A robot's foot hangs from the ankle servo between two plates, one in front and one behind. I need that plate, four a year for two feet.

Datum is the ankle's roll axis, which runs fore and aft. The plate lies on a disc 18 mm across with eight M2 threads at 45° steps on a 13 mm circle; a screw head of up to 6 mm stands proud in its middle. The front disc is the servo's horn, the rear one turns freely. The top face of the sole is 16 mm below the axis. On the sole stands a block, 26 mm wide, flush with the disc's face. It has three M2 threads 12.75 mm below the axis: one in the middle and one 9.5 mm to each side.

Landing on the toe presses the front plate down on its sole with 100 N and pulls the rear one down with 50 N, and the servo can twist the front one with 3.4 N m at stall.

The servo's torque sizes this plate, since 100 N of pressure is little for a wide, short one. Four M2 screws on the disc each take 3,400 / (4 x 6.5) = 131 N. At the lower pair of holes the plate is 21.7 mm wide, and in 1.52 mm sheet the bending stress is about 32 MPa. For 6061-T6 that is comfortable.

The outline follows the load. It starts with a 9 mm radius round the disc and spreads to 28 mm at the sole. The lower edge lies exactly 16 mm below the axis, so it stands on the sole together with the block, and in front the landing doesn't hang on the block's screws. At the rear the landing pulls, and there the three screws do carry it, with 50 / 3 = 17 N each, which is little for M2.

Three 2.2 mm holes fix the plate to the block. A 7 mm hole clears the centre screw. The four disc holes lie on the diagonals, and the plate is symmetrical, so one laser-cut shape serves front and rear on both feet.

The model, in CadQuery:

```python
"""Foot upright."""

import math
import cadquery as cq

THIN = 1.52
CLEAR = {2: 2.2, 2.5: 2.7, 3: 3.2}
CORNER = 1
HORN_D = 18
HORN_PCD = 13
HEAD_CLEAR = 7
DIAGONAL = range(45, 360, 90)
FOOT_DROP = 16
FOOT_W = 28
FOOT_BLOCK_H = 6.5
FOOT_SCREW_X = (-9.5, 0, 9.5)


def sin(degrees):
    return math.sin(math.radians(degrees))


def cos(degrees):
    return math.cos(math.radians(degrees))


def on_horn(angles):
    return [(HORN_PCD / 2 * cos(a), HORN_PCD / 2 * sin(a)) for a in angles]


def belt(*circles):
    """The convex outline round circles (x, y, radius), given anticlockwise."""
    pairs = list(zip(circles, circles[1:] + circles[:1]))
    out = [math.degrees(math.atan2(b[1] - a[1], b[0] - a[0]) - math.acos((a[2] - b[2]) / math.dist(a[:2], b[:2]))) for a, b in pairs]
    rim = lambda c, angle: (c[0] + c[2] * cos(angle), c[1] + c[2] * sin(angle))
    line = cq.Workplane("XY").moveTo(*rim(circles[0], out[0]))
    for (a, b), leaves, next_leaves in zip(pairs, out, out[1:] + out[:1]):
        middle = leaves + (next_leaves - leaves) % 360 / 2
        line = line.lineTo(*rim(b, leaves)).threePointArc(rim(b, middle), rim(b, next_leaves))
    return line.close()


FOOT_SCREWS = [(x, FOOT_BLOCK_H / 2 - FOOT_DROP) for x in FOOT_SCREW_X]


def make_foot_upright():
    x, y = FOOT_W / 2 - CORNER, CORNER - FOOT_DROP
    return (
        belt((0, 0, HORN_D / 2), (-x, y, CORNER), (x, y, CORNER))
        .pushPoints(on_horn(DIAGONAL) + FOOT_SCREWS)
        .circle(CLEAR[2] / 2)
        .pushPoints([(0, 0)])
        .circle(HEAD_CLEAR / 2)
        .extrude(THIN)
    )


result = make_foot_upright()
```
